- Purpose: holds a 7 kg isotope generator on the side of a lunar lander.
- Datum: the generator's axis, which is square to the plate; y sideways, z up.
- Generator: a 100 mm body passes through the plate, and a 164 mm flange, 10 mm thick, bears on the outer face. Four M5 on a 135 mm circle, at 45 degrees, put in from outside. Its centre of mass is about 110 mm behind the face.
- Three supports, each 6 mm thick, meet the back face edge-on: an upright at y = 124 to 130, z = -48 to 90; a shelf at y = 50 to 124, z = 62 to 68; a strut at y = 0 to 6, z = -87 to -57.
- Launch: 6 g in any direction. One a year.

The supports arrive edge-on from behind, so a flat plate welded to all three closes them into a stiff corner. It is 6 mm 5052, laser-cut.

A 101 mm hole passes the body. Launch puts 7 x 59 x 0.11 = 45 N m on the flange, or about 240 N on each screw. The M5 threads are cut straight into the plate; its 6 mm give 1.2 diameters of thread, so no nuts are needed behind.

Round the generator the outline stays at least 3 mm outside the flange, so the flange bears fully. Beyond the upright the plate runs on to y = 315 and down to z = -215, with a 30 x 80 mm slot and a 30 mm hole. The outline's corners have a 20 mm radius.

CAD program (CadQuery, mm):

```python
"""Generator plate. x and y here are the brief's y and z, but the generator's axis lies at (-70, 725); z = 0 is the back face."""

import cadquery as cq

GENERATOR_AT = (-70, 725)
GENERATOR_PCD = 135
GENERATOR_T = 6

points = [(-160, 670), (-160, 785), (-120, 822), (160, 822), (245, 720), (245, 600), (150, 510), (60, 510), (-15, 610)]
thickness = GENERATOR_T

window = (
    cq.Workplane("XY")
    .moveTo(135, 600)
    .rect(30, 80)
    .extrude(thickness)
    .edges("|Z")
    .fillet(12)
)

result = (
    cq.Workplane("XY")
    .polyline(points)
    .close()
    .extrude(thickness)
    .edges("|Z")
    .fillet(20)
    .faces(">Z")
    .workplane(origin=(*GENERATOR_AT, 0))
    .hole(101)
    .faces(">Z")
    .workplane(origin=(*GENERATOR_AT, 0))
    .polarArray(GENERATOR_PCD / 2, 45, 360, 4)
    .hole(5)
    .cut(window)
    .faces(">Z")
    .workplane(origin=(170, 750, 0))
    .hole(30)
)
```
